- Bottom side beam of a small off-road vehicle's closed hull; it carries two wheels. 40 a year.
- Datum: the beam's mid-height, midway between the axles; x forward.
- Hull ends at x = -580 and 620. Floor 40 below, next beam 40 above. Wheel carriers outside and clamping plates inside lie 40 apart.
- Wheel bolts, M8 in 12.7 sleeves: x = ±330 and ±450, heights ±20. A kerb pulls up to 1.8 kN on each.
- Crossmember screws, M6 in 8.9 sleeves: x = ±190 and ±220, height -5.
- Cable sleeves, 30 across: x = ±390, height -10.
- Vertical M8 stud in a 12.7 sleeve: x = -500.
- End plates: M8 at heights ±20 behind, +20 in front.
- The floor rises 30 over the front 110.
- Equipment gets clamped on at places not yet known. Mud and rain.

Equipment at unknown places calls for slots, so I saw the beam from 40 x 80 slotted profile in 6063-T6, 1,200 long. It needs no welding, and its ports take the end plates' M8 threads, 26 deep.

The section is hollow, so no bolt may squeeze it directly. The cross holes are sized for sleeves: 12.8 for the wheel bolts and the upright stud, 9 for the crossmember screws. The cable holes are 30.5, a quarter millimetre clear all round.

At the front the underside is milled away along the floor's slope, from nothing at x = 510 to 30 at the end, with a 6 mm radius at the start. That leaves 50 mm of height there and cuts away the lower port, so the front end has one thread and the rear end two. Everything else is a straight hole from the side, from above or from the ends.

CAD program (FreeCAD, mm):

```python
"""Lower rail."""

import math
import FreeCAD as App
import Part
from FreeCAD import Vector

TYRE_D = 560
AXLE_Z = TYRE_D / 2
AXLE_X = 390
SIDES = (-1, 1)  # both ways from a middle
CORE = {3: 2.5, 4: 3.3, 5: 4.2, 6: 5, 8: 6.8, 12: 10.5}
MODULE = 40
SLOT = 8.2
SLOT_LIP = 4.5
SLOT_DEEP = 12.2
SLOT_40 = [(SLOT / 2, 0), (SLOT / 2, SLOT_LIP), (10, SLOT_LIP), (10, 8.2), (6, SLOT_DEEP)]  # half width, depth
PROFILE_R = 2
CORNER_PORT = 15  # from the middle of a 40 x 40
CORNER_VOID = 7
RAIL_VOID = [(18.5, 8.5), (10.7, 8.5), (6, 13.2)]  # a quarter of it
PORT_TAP = 26
HULL_FRONT = 620
HULL_REAR = -580
HULL_LOW = 300
RAIL_H = 2 * MODULE
RAIL_Z = HULL_LOW + RAIL_H / 2
SLOT_Z = [HULL_LOW + MODULE * (k + 0.5) for k in range(2)]
CHIN = (110, 30)  # the belly rises toward the nose: long, high
CHIN_R = 6
LOW_CROSS_X = (-205, 205)
LOW_CROSS_SCREW_Z = SLOT_Z[0] + CORNER_PORT
BOLT_SLEEVE = (12.7, 8.5, 12.8)  # half-inch tube that carries an M8 bolt's pull through a hollow rail: outside, bore, its hole
CROSS_SLEEVE = (8.9, 6.2, 9)  # the same for M6
HOOP_X = -500
LEAD_R = 50
CARRIER_BOLTS = [(s * 60, z - AXLE_Z) for z in SLOT_Z for s in SIDES]
SLEEVE_D = 30


def outline(points):
    """A face through (u, v) or (u, v, corner radius)."""
    corners = [Vector(p[0], p[1], 0) for p in points]
    runs = []  # the points of each corner: one if sharp, three on the arc if round
    for i, p in enumerate(points):
        corner = corners[i]
        if len(p) == 2:
            runs.append([corner])
            continue
        radius = p[2]
        back = (corners[i - 1] - corner).normalize()
        ahead = (corners[(i + 1) % len(corners)] - corner).normalize()
        inward = (back + ahead).normalize()
        half = back.getAngle(ahead) / 2
        reach = radius / math.tan(half)
        middle = corner + inward * (radius / math.sin(half) - radius)
        runs.append([corner + back * reach, middle, corner + ahead * reach])
    edges = []
    for i, run in enumerate(runs):
        if len(run) == 3:
            edges.append(Part.Arc(*run).toShape())
        edges.append(Part.LineSegment(run[-1], runs[(i + 1) % len(runs)][0]).toShape())
    return Part.Face(Part.Wire(edges))


def rounded_rectangle(width, height, radius, u=0, v=0):
    return outline([(u + a * width / 2, v + b * height / 2, radius) for a, b in ((-1, -1), (1, -1), (1, 1), (-1, 1))])


def slot_face(slot):
    return outline([(w, -d) for w, d in slot] + [(-w, -d) for w, d in slot[::-1]])


def rail_section():
    """40 x 80 slotted profile."""
    half = MODULE / 2
    void = RAIL_VOID + [(-u, v) for u, v in RAIL_VOID[::-1]]
    cuts = [outline(void + [(-u, -v) for u, v in void])]
    for s in SIDES:
        for turn in (-90, 0, 90):
            place = App.Placement(Vector(0, s * half, 0), App.Rotation(Vector(0, 0, 1), 90 * (1 - s) + turn))
            place = place * App.Placement(Vector(0, half, 0), App.Rotation())
            cuts.append(slot_face(SLOT_40).transformed(place.toMatrix()))
        cuts.append(Part.Face(Part.Wire(Part.makeCircle(CORE[8] / 2, Vector(0, s * half, 0)))))
        for a in SIDES:
            cuts.append(rounded_rectangle(CORNER_VOID, CORNER_VOID, 1, a * CORNER_PORT, s * (half + CORNER_PORT)))
    return rounded_rectangle(MODULE, RAIL_H, PROFILE_R).cut(cuts).Faces[0]


# x and height in the rail of the bolts that hold the wheel carriers
CARRIER_HOLES = [(a * AXLE_X + x, y + AXLE_Z - RAIL_Z) for a in SIDES for x, y in CARRIER_BOLTS]
RAIL_HOLES = [  # diameter, places
    (BOLT_SLEEVE[2], CARRIER_HOLES),
    (CROSS_SLEEVE[2], [(x + s * CORNER_PORT, LOW_CROSS_SCREW_Z - RAIL_Z) for x in LOW_CROSS_X for s in SIDES]),
    (SLEEVE_D + 0.5, [(a * AXLE_X, AXLE_Z + LEAD_R - RAIL_Z) for a in SIDES])]
RAIL_PORTS = [(x, s * MODULE / 2) for x in (HULL_REAR, HULL_FRONT) for s in SIDES if (x, s) != (HULL_FRONT, -1)]
CHIN_CUT = [(HULL_FRONT - CHIN[0] - 10, -MODULE), (HULL_FRONT - CHIN[0], -MODULE, CHIN_R), (HULL_FRONT + CHIN[0] / 10, 1.1 * CHIN[1] - MODULE)]

# section's u along y, v along z
lengthwise = App.Placement(Vector(HULL_REAR, 0, 0), App.Rotation(Vector(1, 1, 1), 120))
bar = rail_section().extrude(Vector(0, 0, HULL_FRONT - HULL_REAR)).transformed(lengthwise.toMatrix())

holes = []
for d, places in RAIL_HOLES:
    for x, z in places:
        holes.append(Part.makeCylinder(d / 2, MODULE, Vector(x, -MODULE / 2, z), Vector(0, 1, 0)))
# the upright stud's sleeve
holes.append(Part.makeCylinder(BOLT_SLEEVE[2] / 2, RAIL_H, Vector(HOOP_X, 0, -RAIL_H / 2)))
for x, z in RAIL_PORTS:
    holes.append(Part.makeCylinder(8 / 2, PORT_TAP, Vector(x, 0, z), Vector(-math.copysign(1, x), 0, 0)))
bar = bar.cut(holes)

chin = outline([*CHIN_CUT, (CHIN_CUT[-1][0], -MODULE - 5), (CHIN_CUT[0][0], -MODULE - 5)]).extrude(Vector(0, 0, 2 * MODULE))
upright = App.Placement(Vector(0, MODULE, 0), App.Rotation(Vector(1, 0, 0), 90))
bar = bar.cut(chin.transformed(upright.toMatrix()))

result = bar.removeSplitter()
Part.show(result)
```
